This arm shell joins a rotor motor to the body of a folding quadcopter. Origin: motor axis at the arm's underside; x outward, y toward the folding side, z up, mm.

- Motor: seat z 8, three M1.6 screws on a 12 circle, one toward +x; 18 bell. Torque 18 N mm.
- Pivot: (−87.5, 6.6), between lugs at z 3.2 and 11.4. Bush: 4.4 journal, 12.8 x 1.7 flange below, fixed tongue 4 wide (5.4 beyond radius 8), 3 high, reaching radius 10. The tongue stops the arm at 210° and 91°.
- Detent: 2.5 ball, 4.8 from the pivot at −29.5°, under a 2.4 spring ending at z 10.4.
- Cover closes the underside: 1.4 screws at (−20, −1.7), (−43.5, 1.3), (−72.5, 0).
- Lamp lens: 20 x 4.8, at x −42 on the −y side.
- Leg: below, x 10 to 17, y ±5.8; landing 13 N.
- Five wires run to the body: three of 0.9 from the motor and two of 0.6 from the lamp behind the lens.
- 60,000 a year.

Everything enters this arm from below or above, so I make it a downward-open channel in ABS, injection moulded. The beam is 10.8 mm wide and 13.5 mm deep with 1.1 mm walls. Near the pivot it must pass between the lugs and is only 8 mm deep, so its side walls grow to 1.9 mm there.

The motor sits on a 1.2 mm deck in a 24 mm pod, whose rim surrounds the bell with about 0.5 mm of air. An opening in the deck passes the motor's plug.

The knuckle is hollow, so the wires can run round its hub and leave through a side opening. A notch lets the bush's tongue sweep between two stop blocks. The ball and spring have their own well. The journal's hole ends in a countersink, into which the bush can be staked.

A hood over the outer end takes the leg. The lens opening and the notches are open downward, so they need no slides.

The part in build123d (millimetres):

```python
"""Front left arm."""

import math
from functools import cache
from build123d import *

STIFF = 1.1
THIN = 0.9
POD_WALL = 1.0
DRAFT = 0.7  # degrees
SLOPE = math.tan(math.radians(DRAFT))
PLAY = 0.1  # between mouldings that nest
SMALL = dict(d=1.4, pilot=1.1, clear=1.6, well=3.0, boss=3.1)  # arm and board screw and its holes
M16_CLEAR = 1.8
MOTOR_X = 87.5
MOTOR_Y = 102.5
PIVOT_X, PIVOT_Y = 38, 30
ARM_ANGLE, FOLD = 60, 119
_c, _s = math.cos(math.radians(ARM_ANGLE)), math.sin(math.radians(ARM_ANGLE))
KNUCKLE = Vector((PIVOT_X - MOTOR_X) * _c + (PIVOT_Y - MOTOR_Y) * _s, (MOTOR_X - PIVOT_X) * _s + (PIVOT_Y - MOTOR_Y) * _c)
ARM_HALF, ARM_H, ROOT_LOW, ROOT_HIGH, DIP_H = 5.4, 13.5, 3.3, 11.3, 10.3
ARM_PLAN = [(-77, -ARM_HALF, 6), (-5, -ARM_HALF), (-5, ARM_HALF), (-74, ARM_HALF), (-84, 12.1), (-90.5, 6), (-90, -0.1)]
ARM_ROOM = [(-76.3, -3.5, 4), (-66, -3.5), (-61, STIFF - ARM_HALF), (-6, STIFF - ARM_HALF), (-6, ARM_HALF - STIFF), (-61, ARM_HALF - STIFF), (-66, 3.5), (-74.6, 3.5), (-84.2, 9.9), (-88, 5.5), (-88.5, 1.5)]  # thick walls at the shallow root
STEP_X, STEP_RUN, STEP_SKEW, DIP_X = -64.5, 4, 1 / math.tan(math.radians(ARM_ANGLE)), -17
KNUCKLE_R = 7.7
POD_R = 12
POD_H = 13.2
MOTOR_WELL_R = 9.6
MOTOR_SEAT, MOTOR_DECK = 8, 1.2
PLUG_WAY = (-5.2, 6.5)  # edge and half width of the opening in the motor's deck that passes its plug
MOTOR_SCREWS = [(6 * math.cos(math.radians(a)), 6 * math.sin(math.radians(a))) for a in (0, 120, 240)]
ARM_SCREWS = [(-20, -1.7, 0, 2.4), (-43.5, 1.3, 0, 2.4), (-72.5, 0, ROOT_LOW, 4.7)]  # x, y, underside, screw seat
LENS_X, LENS_L, LENS_H = -42, 20, 4.8
LEG_TOP = [(10.2, 5.8, 0.5), (15, 5.5, 1), (17, 3.3, 1.5)]
HOOD_H = 4.7
LUG_GAP = 0.1
BUSH_Z = ROOT_LOW - LUG_GAP
BUSH_T = 1.7
JOURNAL_D = 4.4
FLARE = 0.5  # the journal is staked out into a countersink of the knuckle, and keeps ball and spring in the arm
TONGUE_W = 4
TONGUE_IN = 4.7
TONGUE_H = 3
BALL_D, DETENT_R = 2.5, 4.8
RACE_DEPTH = 0.12
DETENT_RISE = 0.5
STOP_ANGLES = (270 - ARM_ANGLE, 270 - ARM_ANGLE - FOLD)  # of the bush's tongue in the arm, spread and folded
DETENT_ANGLE = 90 - FOLD / 2 - ARM_ANGLE
BALL_AT = KNUCKLE + Vector(DETENT_R, 0).rotate(Axis.Z, DETENT_ANGLE) + Vector(0, 0, BUSH_Z + BUSH_T - RACE_DEPTH - DETENT_RISE + BALL_D / 2)


def both(half):
    """A whole plan from its left half."""
    return [(c[0], -c[1], *c[2:]) for c in half] + [c for c in reversed(half) if c[1]]


def rect(x0, x1, y0, y1, r=0):
    return [(x0, y0, r), (x1, y0, r), (x1, y1, r), (x0, y1, r)]


def polar(r, angle):
    return Vector(r, 0).rotate(Axis.Z, angle)


def outline(corners, z=0, inset=0):
    """A closed wire at height z through corners (x, y, radius), moved inward by inset."""
    points = [Vector(c[0], c[1], z) for c in corners]
    hand = math.copysign(1, sum(a.cross(b).Z for a, b in zip(points, points[1:] + points[:1])))
    bends = []
    for before, here, after, corner in zip(points[-1:] + points, points, points[1:] + points[:1], corners):
        come, go = (here - before).normalized(), (after - here).normalized()
        half_turn = hand * math.atan2(come.cross(go).Z, come.dot(go)) / 2
        inward = Vector(0, 0, hand).cross(come + go).normalized()
        tip = here + inward * (inset / math.cos(half_turn))
        if len(corner) > 2 and corner[2]:
            r = math.copysign(max(corner[2] - math.copysign(1, half_turn) * inset, 0.2), half_turn)
            reach = r * math.tan(half_turn)
            bends.append((tip - come * reach, tip + inward * (r / math.cos(half_turn) - r), tip + go * reach))
        else:
            bends.append((tip,))
    edges = []
    for bend, following in zip(bends, bends[1:] + bends[:1]):
        if len(bend) == 3:
            edges.append(Edge.make_three_point_arc(*bend))
        edges.append(Edge.make_line(bend[-1], following[0]))
    return Wire(edges)


def stack(*wires):
    """A ruled loft through outlines."""
    return Solid.make_loft(list(wires), ruled=True)


def slab(corners, z0, z1, inset=0):
    """An outline extruded straight from z0 to z1."""
    return Solid.extrude(Face(outline(corners, z0, inset)), (0, 0, z1 - z0))


def drafted(corners, z0, z1, inset=0):
    """An outline extruded from z0 with draft, so that it narrows toward z1."""
    return stack(outline(corners, z0, inset), outline(corners, z1, inset + SLOPE * abs(z1 - z0)))


def across(profile, y0, y1, inset=0, skew=0):
    """A side profile (x, z, radius) extruded from y0 to y1; skew leans it in plan."""
    face = Pos(skew * y0, y0) * (Plane.XZ * Face(outline(profile, 0, inset)))
    return Solid.extrude(face, (skew * (y1 - y0), y1 - y0, 0))


def block(x0, x1, y0, y1, z0, z1):
    return slab(rect(x0, x1, y0, y1), z0, z1)


def pin(x, y, d, z0, z1):
    return Solid.make_cylinder(d / 2, abs(z1 - z0), Plane((x, y, min(z0, z1))))


def post(x, y, d, tip, root):
    """A drafted round boss or core pin, d across at its tip."""
    return Solid.make_cone(d / 2, d / 2 + SLOPE * abs(root - tip), abs(root - tip), Plane((x, y, tip), z_dir=(0, 0, root - tip)))


def pilot(x, y, screw, floor, mouth):
    """The tapered hole in which a screw forms its thread."""
    return post(x, y, screw["pilot"] - SLOPE * abs(mouth - floor), floor, mouth)


def turned(section):
    """A section (radius, z, corner radius) revolved about z."""
    return Solid.revolve(Plane.XZ * Face(outline(section)), 360, Axis.Z)


def under_root(lift=0.0):
    """All that lies below the arm's stepped underside, or below a face that much higher."""
    shift = lift * 0.35
    return across([(-130, -30), (50, -30), (50, lift), (STEP_X + shift, lift), (STEP_X - STEP_RUN + shift, ROOT_LOW + lift), (-130, ROOT_LOW + lift)], -40, 40, skew=STEP_SKEW)


def channel(wall=0.0):
    """The arm's beam, or the room inside it under a roof of that thickness."""
    if wall:
        beam = drafted(ARM_ROOM, -1, ARM_H - wall, wall - STIFF - SLOPE)
    else:
        beam = stack(outline(ARM_PLAN, 0), outline(ARM_PLAN, ARM_H - 0.6, SLOPE * ARM_H), outline(ARM_PLAN, ARM_H, 0.7))
    over_root = across([(-110, ROOT_HIGH - wall), (STEP_X - 2.5 + wall / 4, ROOT_HIGH - wall), (STEP_X + 5.5 + wall / 4, 15.7 - wall), (-110, 15.7)], -20, 20, skew=STEP_SKEW)
    dip = across([(DIP_X - 2 - wall / 2, 15.6 - wall), (DIP_X + 3 - wall / 2, DIP_H - wall), (0, DIP_H - wall), (0, 16)], -8, 8)
    return beam - over_root - dip


def leg_hood(wall=0.0):
    plan = both([(7, LEG_TOP[0][1] + 0.1), *LEG_TOP[1:]])
    if wall:
        return drafted(plan, -1, HOOD_H - 1.2 * wall, wall)
    return stack(outline(plan, 0), outline(plan, HOOD_H - 0.8, 0.05), outline(plan, HOOD_H, 0.6))


def on_knuckle(r, angle, aside=0):
    return tuple(KNUCKLE + polar(r, angle) + polar(aside, angle + 90))[:2]


def knuckle(wall=0.0):
    return post(KNUCKLE.X, KNUCKLE.Y, 2 * (KNUCKLE_R - wall - 0.1), ROOT_HIGH - 1.2 * wall, ROOT_LOW - 0.01 - wall)


def motor_well(grow=0.0):
    return turned([(0, MOTOR_SEAT - grow), (MOTOR_WELL_R - 0.15 + grow, MOTOR_SEAT - grow), (MOTOR_WELL_R + 0.05 + grow, POD_H + 1), (0, POD_H + 1)])


def arm_notches():
    """Openings in the arm's walls, all open downward: the lens, the stop notch, the wires' way out of the knuckle and into the motor."""
    at, (first, last) = on_knuckle, STOP_ANGLES
    stop = [at(5.6, first, TONGUE_W / 2), at(9, first, TONGUE_W / 2), at(10, 170), at(10, 130), at(9, last, -TONGUE_W / 2), at(5.6, last, -TONGUE_W / 2), at(5.6, 125), at(5.6, 175)]
    return [
        drafted(rect(LENS_X - LENS_L / 2, LENS_X + LENS_L / 2, -ARM_HALF - 1, -ARM_HALF + 1.6), -1, LENS_H, -0.12),
        slab(stop, 1, BUSH_Z + TONGUE_H + 0.2),
        drafted([at(5.8, 130), at(9, 130), at(9.3, 157), at(9, 184), at(5.8, 184)], 1, ROOT_HIGH - STIFF - 0.1),
        drafted(rect(-11.6, -8.3, -2, 2), 5, DIP_H - STIFF - 0.05),
    ]


def countersink():
    r, low = JOURNAL_D / 2 + PLAY, ROOT_HIGH - FLARE - 0.15
    return Pos(KNUCKLE) * turned([(0, low), (r, low), (r + 1, low + 1), (0, low + 1)])


@cache
def make_arm_shell(front, handed):
    """The front left and rear right arms; handed gives their mirror images, front right and rear left."""
    deck = MOTOR_SEAT - MOTOR_DECK
    at = on_knuckle
    with BuildPart() as shell:
        add([channel(), knuckle()])
        add(turned([(0, 0), (POD_R, 0), (POD_R - 0.15, 10.2, 5), (MOTOR_WELL_R + 1.1, POD_H), (0, POD_H)]))
        if front:
            add(leg_hood())
        add(under_root(), mode=Mode.SUBTRACT)
        # Hollow beam, pod and knuckle
        add(channel(STIFF) - post(KNUCKLE.X, KNUCKLE.Y, 2 * KNUCKLE_R, 0, ROOT_HIGH) - post(0, 0, 2 * MOTOR_WELL_R + 2.2, 0, 15), mode=Mode.SUBTRACT)
        add([post(0, 0, 2 * (POD_R - POD_WALL - 0.15), deck, -1), motor_well(), knuckle(POD_WALL)], mode=Mode.SUBTRACT)
        if front:
            add(leg_hood(POD_WALL), mode=Mode.SUBTRACT)
        add(drafted([at(5.5, -92), at(6.4, -92), at(6.9, -74), at(8.6, -56), at(8.6, -50), at(5.5, -52)], 1, ROOT_HIGH - STIFF - 0.1), mode=Mode.SUBTRACT)
        add(arm_notches(), mode=Mode.SUBTRACT)
        # Hub, detent well, stops and screw bosses
        hub_end = BUSH_Z + BUSH_T + PLAY
        add([post(KNUCKLE.X, KNUCKLE.Y, JOURNAL_D + 2.4, hub_end, ROOT_HIGH - 0.5), post(BALL_AT.X, BALL_AT.Y, BALL_D + 2.2, hub_end, ROOT_HIGH - 0.5)])
        for angle, side in zip(STOP_ANGLES, (1, -1)):  # stop blocks
            face = side * TONGUE_W / 2
            add(drafted([at(TONGUE_IN, angle, face), at(6.8, angle, face), at(7.1, angle + 38 * side), at(5.3, angle + 42 * side)], ROOT_HIGH - 0.5, hub_end, -0.055))
        add([post(x, y, SMALL["boss"], seat + THIN, (ROOT_HIGH if low else ARM_H) - 0.5) for x, y, low, seat in ARM_SCREWS])
        x, y, _, seat = ARM_SCREWS[0]
        add(drafted(rect(x - 0.7, x + 0.7, 0.5 - ARM_HALF, y), ARM_H - 0.5, seat + THIN))  # ties the outer boss to the wall
        add([post(KNUCKLE.X, KNUCKLE.Y, JOURNAL_D + 0.2, ROOT_HIGH, 0), countersink(), post(BALL_AT.X, BALL_AT.Y, BALL_D, ROOT_HIGH - THIN, 0)], mode=Mode.SUBTRACT)
        add([pilot(x, y, SMALL, seat + 5.6, seat + THIN) for x, y, low, seat in ARM_SCREWS], mode=Mode.SUBTRACT)
        add([pin(0, 0, 5, 0, POD_H), *[pin(x, y, M16_CLEAR, 0, POD_H) for x, y in MOTOR_SCREWS]], mode=Mode.SUBTRACT)
        add(pin(0, 0, 2 * MOTOR_WELL_R - 0.6, deck - 1, MOTOR_SEAT + 0.5) & block(-POD_R, PLUG_WAY[0], -PLUG_WAY[1], PLUG_WAY[1], 0, POD_H), mode=Mode.SUBTRACT)
        if handed:
            mirror(about=Plane.XZ, mode=Mode.REPLACE)
    return shell.part


result = make_arm_shell(True, False)
```
